Cover for the tray side of a robot's pillar, 4,000 a year. Datum: middle of its visible face, at the pillar's foot; "out" means away from the trays.

It fills 585 of height. An aluminium upright, 60 wide, stands 17 out. Tray shelves press on the visible face and are bolted to the upright through steel spacers, 12 across and 17 long, at heights 25, 225 and 425, 20 to each side. The face is flat to 64 each side, then sweeps back to the outer shell's lip: 22 out and 140 aside at the foot, 34 out and 111 aside at the top. That shell has ribs with notches 98 to each side, which end 38 out.

Lamp lenses, 121.4 x 22.4 with round ends, show at heights 77, 277 and 477. Each has a flange, 125 x 27, that is glued to the cover's back. Their boards lie 11 out, with screws 71 to each side. A 40 mm loudspeaker sits at height 529, 20 aside. Soup gets spilled here. It runs down into a well below, whose wall rises 8 high behind the cover's foot, 3.9 out.

Its swept edges, bosses and openings make this a moulding, in ABS with a 3 mm wall.

Six bosses reach back to the upright, bored for the spacers: the middle two 12.2 mm, the other four 13 mm. The bolts therefore clamp metal on metal, and the plastic is held without being crushed. The tall edges would still be loose, so a tongue 1.5 mm thick runs down behind each and bottoms in the notches of the shell's ribs.

Each lamp has a round-ended opening of 122 x 23 mm, 0.3 mm clear of its lens all round. An unbroken bead of glue on the lens's flange keeps soup from passing through that gap. Posts on both sides, 11 mm behind the face, carry the boards on tapping screws. The loudspeaker sits in a low ring behind 37 holes of 2 mm, small enough to hide it, but not to keep soup out. A 40 mm disc of water-repellent acoustic mesh therefore lies under the loudspeaker's rim, glued all round to rim and liner. The face has no opening without something behind it: even a 4 mm pinhole would let soup in.

The liner ends 1 mm short at top and bottom, because a piece this long varies by about that much. At the foot, the well's wall stands behind this gap and keeps soup in the well.

The bores allow for that scatter too. The upper and lower pairs lie 200 mm from the middle one and can stray by 1 x 200 / 583 = 0.34 mm. In a bore of 12.2 mm, a spacer has only 0.1 mm round it and 0.15 mm round its M5 bolt, 0.25 mm in all. These four bores are therefore 13 mm, which leaves 0.5 mm round the spacer alone; the middle two, at 12.2 mm, locate the liner.

The part in CadQuery (millimetres):

```python
"""Pillar liner.

The origin lies on the floor in the robot's middle, with X out, away from the trays, and Z up: the brief's datum is at (180, 0, 465).
The robot's opening for trays is a U. The well is its floor, two of these grey liners are its sides, and the white outer shells end at its lip.
"""

import math
import cadquery as cq

SKIRT_Z = 38
SEAM_Z = 303
WAIST_Z = 465
HEAD_Z = 1050
PILLAR_Z = 1234
WALL = 3
GAP = 0.3
BODY_R = [(SKIRT_Z, 250), (SEAM_Z, 247), (WAIST_Z, 249), (PILLAR_Z, 243)]  # z, radius; the taper is the moulds' draft
OPENING_X = 180
WELL_Z = 374
WELL_R = WAIST_Z - WELL_Z
WELL_X = OPENING_X - WELL_R
WELL_RUN = WELL_X + WELL_R * math.pi / 2
FLAT_Y = 64
FLARE = 60
OPENING = [(0, 46, 105, 120), (89, 45, 100, 115), (137, 41, 90, 98), (184, 26, 72, 70), (WELL_RUN, 21, FLAT_Y, FLARE), (290, 25.5, FLAT_Y, FLARE),
           (360, 28, FLAT_Y, FLARE), (510, 31, FLAT_Y, FLARE), (WELL_RUN + HEAD_Z - WAIST_Z, 33, FLAT_Y, FLARE), (1020, 33, FLAT_Y, FLARE)]
TUCK = 1  # the grey liners end this far behind the white lip
LINER_SEAM = 1  # at both ends of a liner, for the moulding's scatter
TRAY_Z = 505
TRAY_PITCH = 200
TRAY_LEVELS = [TRAY_Z + k * TRAY_PITCH for k in range(3)]
LAMP_W, LAMP_H, LAMP_RISE = 122, 23, 37
SUPPORT_DROP = 15
SPACER_D = 12
SPACER_BORES = (13, 12.2, 13)  # lower, middle and upper pair: the middle one locates the liner, the others leave room for the moulding's scatter
LAMP_LEVELS = [z + LAMP_RISE for z in TRAY_LEVELS]
LAMP_BOARD_X = 191
LAMP_SCREW_Y = 71
SPEAKER_AT, SPEAKER_D = (20, 994), 40
PILOT = {2.9: 2.3, 3.5: 2.8, 4.2: 3.3, 4.8: 3.9}  # for tapping screws in plastic
BOSS_DRAFT = 0.7
UPRIGHT_X = 197
UPRIGHT_SLOT = 20
TONGUE_Y, TONGUE_X, TONGUE_T, TONGUE_Z = 98, 218, 1.5, (505, 1040)  # near each edge of a liner; it bottoms in a notch of the shell's ribs
SIDES = (-1, 1)


def tan(degrees):
    return math.tan(math.radians(degrees))


def smooth(rows, at):
    """The row at this place, on curves that pass through the given rows and never overshoot them."""
    k = max([i for i in range(len(rows) - 1) if rows[i][0] <= at], default=0)
    step = rows[k + 1][0] - rows[k][0]
    t = (at - rows[k][0]) / step

    def slope(i, column):
        if i in (0, len(rows) - 1):
            return 0
        p, q = ((rows[j + 1][column] - rows[j][column]) / (rows[j + 1][0] - rows[j][0]) for j in (i - 1, i))
        return 2 * p * q / (p + q) if p * q > 0 else 0

    return [(1 + 2 * t) * (1 - t) ** 2 * rows[k][c] + t * t * (3 - 2 * t) * rows[k + 1][c] + step * t * (1 - t) * ((1 - t) * slope(k, c) - t * slope(k + 1, c))
            for c in range(1, len(rows[0]))]


def steps(start, end, count):
    return [start + (end - start) * k / count for k in range(count + 1)]


def radius(z):
    """The body's outer radius at a height."""
    (z0, r0), (z1, r1) = next((pair for pair in zip(BODY_R, BODY_R[1:]) if z <= pair[1][0]), BODY_R[-2:])
    return r0 + (r1 - r0) * (z - z0) / (z1 - z0)


def drum(z0, z1, inset=0.0):
    """The body's cone from z0 to z1."""
    return cq.Solid.makeCone(radius(z0) - inset, radius(z1) - inset, z1 - z0, cq.Vector(0, 0, z0), cq.Vector(0, 0, 1))


def opening_level(run):
    return WAIST_Z + run - WELL_RUN


def opening_spot(run, t):
    """The grey surface of the liners: t runs from the edge of the flat to a little beyond the lip."""
    z = opening_level(run)
    depth, flat, flare = smooth(OPENING, run)
    reach = math.sqrt((radius(z) - WALL - GAP) ** 2 - (OPENING_X + depth + TUCK) ** 2)
    at_lip = math.acos(1 - (depth + TUCK) / flare)
    turn = 1.2 * at_lip * t
    return cq.Vector(OPENING_X + flare * (1 - math.cos(turn)), flat + (reach - flat) * math.sin(turn) / math.sin(at_lip), z)


def flare_points(station, inset, count=7):
    """Points across one flare, moved `inset` into the body."""
    points = []
    for t in steps(0, 1, count):
        along = opening_spot(station + 0.002, t) - opening_spot(station - 0.002, t)
        across = opening_spot(station, t + 0.002) - opening_spot(station, t - 0.002)
        points.append(opening_spot(station, t) + across.cross(along).normalized() * inset)
    return points


def flare_edges(points, level=None):
    """Rear flare, flat and front flare through those points; `level` lays them in one plane."""
    if level is not None:
        points = [cq.Vector(p.x, p.y, level) for p in points]
    front = [cq.Vector(p.x, -p.y, p.z) for p in points]
    knots = list(range(len(points)))
    return [
        cq.Edge.makeSpline(points[::-1], parameters=knots),
        cq.Edge.makeLine(points[0], front[0]),
        cq.Edge.makeSpline(front, parameters=knots),
    ]


def grey_wall(stations, insets=(0, WALL)):
    """A wall between two depths behind the grey surface, lofted through its sections."""
    sections = []
    for station in stations:
        level = opening_level(station) if station in (stations[0], stations[-1]) else None
        outer, inner = (flare_edges(flare_points(station, inset), level) for inset in insets)
        sections.append(cq.Wire.assembleEdges([
            *outer,
            cq.Edge.makeLine(outer[2].endPoint(), inner[2].endPoint()),
            *inner[::-1],
            cq.Edge.makeLine(inner[0].startPoint(), outer[0].startPoint()),
        ]))
    return cq.Solid.makeLoft(sections)


LINER_STATIONS = steps(WELL_RUN, WELL_RUN + HEAD_Z - WAIST_Z, 16)


def boss(tip, way, d, length, draft=BOSS_DRAFT):
    """A drafted post that is d across at its tip and grows from there that way."""
    return cq.Solid.makeCone(d / 2, d / 2 + length * tan(draft), length, cq.Vector(*tip), cq.Vector(*way))


def pilot(mouth, way, screw, depth):
    """The cored hole for a tapping screw, with half a degree of draft."""
    r = PILOT[screw] / 2 + 0.05
    return cq.Solid.makeCone(r, r - depth * tan(0.55), depth, cq.Vector(*mouth), cq.Vector(*way))


SUPPORT_SCREWS = [(y, z - SUPPORT_DROP) for z in TRAY_LEVELS for y in (-UPRIGHT_SLOT, UPRIGHT_SLOT)]
LAMP_SCREWS = [(y, z) for z in LAMP_LEVELS for y in (-LAMP_SCREW_Y, LAMP_SCREW_Y)]

back, inward = OPENING_X + WALL, (-1, 0, 0)
grille = [(SPEAKER_AT[0] + r * math.cos(math.tau * k / n), SPEAKER_AT[1] + r * math.sin(math.tau * k / n)) for r, n in ((0, 1), (5.5, 6), (11, 12), (16.5, 18)) for k in range(n)]

liner = cq.Workplane(obj=grey_wall(LINER_STATIONS)).intersect(drum(WAIST_Z + LINER_SEAM, HEAD_Z - LINER_SEAM, WALL + GAP))

# tongues
tongue_room = grey_wall(LINER_STATIONS, (-25, WALL / 2))
tongue_h = TONGUE_Z[1] - TONGUE_Z[0]
grow = (TONGUE_X - OPENING_X) * tan(0.55)
for side in SIDES:
    tongue = (
        cq.Workplane("YZ", origin=(OPENING_X, side * TONGUE_Y, sum(TONGUE_Z) / 2))
        .rect(TONGUE_T + 2 * grow, tongue_h + 8 * grow)
        .workplane(offset=TONGUE_X - OPENING_X)
        .rect(TONGUE_T, tongue_h)
        .loft(ruled=True)
        .cut(tongue_room)
    )
    liner = liner.union(tongue)

support_bosses = [boss((UPRIGHT_X, *spot), inward, SPACER_D + 4.5, UPRIGHT_X - back + 1) for spot in SUPPORT_SCREWS]
lamp_bosses = [boss((LAMP_BOARD_X, *spot), inward, 6, LAMP_BOARD_X - back + 1) for spot in LAMP_SCREWS]
lamp_pilots = [pilot((LAMP_BOARD_X, *spot), inward, 2.9, 7.5) for spot in LAMP_SCREWS]
liner = (
    liner.union(cq.Compound.makeCompound(support_bosses))
    .union(cq.Compound.makeCompound(lamp_bosses))
    .cut(cq.Compound.makeCompound(lamp_pilots))
)

# for the loudspeaker, with a water-repellent mesh under its rim
speaker_ring = (
    cq.Workplane("YZ", origin=(back - 1, *SPEAKER_AT))
    .circle((SPEAKER_D + 4) / 2)
    .circle((SPEAKER_D + 0.6) / 2)
    .extrude(3.5)
)
liner = liner.union(speaker_ring)

spacer_bores = [boss((OPENING_X - 1, *spot), (1, 0, 0), SPACER_BORES[k // 2], 20) for k, spot in enumerate(SUPPORT_SCREWS)]
grille_holes = cq.Workplane("YZ", origin=(OPENING_X - 4, 0, 0)).pushPoints(grille).circle(1).extrude(8)
lamp_slots = (
    cq.Workplane("YZ", origin=(OPENING_X - 1, 0, 0))
    .pushPoints([(0, z) for z in LAMP_LEVELS])
    .slot2D(LAMP_W, LAMP_H)
    .extrude(WALL + 2)
)
liner = liner.cut(cq.Compound.makeCompound(spacer_bores)).cut(grille_holes).cut(lamp_slots)

result = liner
```
